Where the piston rod leaves our 32 mm air cylinder, a cap must close the bore, guide and seal the rod, and carry the end cushion. Its outer face is z = 0; +z points inward.

The seat is 34 mm, with a lead-in that ends at z 0.9 and a shoulder to the 32 mm bore at z 4.7. A 35 x 1.5 circlip bears on z 0, and a 31 x 1.5 O-ring seals. The 12 mm rod uses a 12 x 14 x 6 bush and a 12 x 18 seal, 3.8 long plus a 1 mm wiper lip. Retracted, the rod is full diameter only beyond z 1, or z 2.2 under a hard stop.

The cushion is 28 x 3.5, with a 21 mm neck, 1.2 long, and a 22.4 mm opening. The piston touches it at z 10.5. The piston has a 19 mm pocket, 5.5 deep. A 4 mm airway at z 7.5 must stay open. Loads are 10 bar and 3.1 kN; 4,000 a year.

The rod's bush and seal must run true with the rim, so I turn all three in one chucking, from aluminium 6061-T6. The cap is then anodised.

The 4.5 mm rim leaves 0.2 mm of float at the shoulder. Its O-ring groove is 31.6 mm across. A 28 mm step carries the cushion's seat in to z 7. This stops the piston 1 mm short of the airway and leaves a 2 mm ring of space for the air.

A 21 mm neck with a 22 mm bead holds the cushion. Beyond it an 18 mm nose, 5.5 long, enters the piston's pocket with 0.5 mm around it and 1.5 mm at its end. The rod bush sits almost wholly inside the nose, so guiding the rod adds little length.

The seal's groove starts at z 3.5. Its wiper lip therefore reaches z 2.5, still on the full rod diameter under a hard stop.

CAD program (build123d, mm):

```python
"""Front cap. The face under the circlip lies on z = 0; +Z points into the bore."""

from build123d import *

MOUTH = 0.3  # chamfer at the mouths of bores and seats
CAP_SEAT_D = 34
CAP_PLAY, CAP_T, CAP_EDGE = 0.06, 4.5, 0.2
CAP_GROOVE_D, RING_GROOVE_W, CAP_LAND = 31.6, 2, 1.5  # the outer land reaches past the seat's lead-in
BUFFER_OD = 28
BUFFER_NECK_D, BUFFER_NECK_L = 21, 1.2  # each buffer snaps over a bead on its cap
BUFFER_BEAD_D, BUFFER_BEAD_L, BUFFER_BEAD_LEAD = 22, 0.8, 0.4
BOSS_L = BUFFER_NECK_L + BUFFER_BEAD_L
FRONT_STEP_L = 2.5  # keeps the front airway open
NOSE_D, NOSE_L = 18, 5.5  # holds the rod bush, and runs into the piston's pocket
ROD_BUSH_OD = 14
ROD_BUSH_L = 6
ROD_HOLE_D = 12.4
ROD_SEAL_OD = 18
ROD_SEAL_GROOVE_W = 4
WIPER_ROOM_D = 15.5
ROD_SEAL_DEPTH = 3.5  # sunk in the cap, so that the wiper stays on the retracted rod's shank
FRONT_CAP_L = CAP_T + FRONT_STEP_L + BOSS_L + NOSE_L
ABOVE = (Align.CENTER, Align.CENTER, Align.MIN)


def half_section(*corners):
    """The half section of a round piece, from corners given as (diameter, z)."""
    with BuildSketch(Plane.XZ) as section:
        with BuildLine():
            Polyline(*[(d / 2, z) for d, z in corners], close=True)
        make_face()
    return section.sketch


def seat(d, depth, mouth=MOUTH):
    """What a flat-bottomed seat with a chamfered mouth takes away below z = 0."""
    with BuildPart() as hole:
        revolve(half_section((0, 0), (d + 2 * mouth, 0), (d, -mouth), (d, -depth), (0, -depth)), Axis.Z)
    return hole.part


def cap_rim():
    """Corners of a cap's rim with its O-ring groove, from the outer face on z = 0 inward."""
    d, e, wall = CAP_SEAT_D - CAP_PLAY, CAP_EDGE, CAP_LAND + RING_GROOVE_W
    return [(d, 0), (d, CAP_LAND), (CAP_GROOVE_D, CAP_LAND), (CAP_GROOVE_D, wall), (d, wall), (d, CAP_T - e), (d - 2 * e, CAP_T)]


def buffer_boss(z):
    """Corners of the beaded boss that holds a buffer, from the buffer's seat at z."""
    return [(BUFFER_NECK_D, z), (BUFFER_NECK_D, z + BUFFER_NECK_L), (BUFFER_BEAD_D, z + BUFFER_NECK_L),
            (BUFFER_BEAD_D, z + BOSS_L - BUFFER_BEAD_LEAD), (BUFFER_BEAD_D - 2 * BUFFER_BEAD_LEAD, z + BOSS_L)]


step, end, e = CAP_T + FRONT_STEP_L, FRONT_CAP_L, MOUTH
with BuildPart() as cap:
    revolve(half_section((0, 0), *cap_rim(), (BUFFER_OD, CAP_T), (BUFFER_OD, step), *buffer_boss(step),
                         (NOSE_D, end - NOSE_L), (NOSE_D, end - e), (NOSE_D - 2 * e, end), (0, end)), Axis.Z)
    Hole(ROD_HOLE_D / 2)
    with Locations((0, 0, end)):
        add(seat(ROD_BUSH_OD, ROD_BUSH_L), mode=Mode.SUBTRACT)
    with Locations(Rot(180, 0, 0)):
        add(seat(WIPER_ROOM_D, ROD_SEAL_DEPTH), mode=Mode.SUBTRACT)
    with Locations((0, 0, ROD_SEAL_DEPTH)):
        Cylinder(ROD_SEAL_OD / 2, ROD_SEAL_GROOVE_W, align=ABOVE, mode=Mode.SUBTRACT)

result = cap.part
```
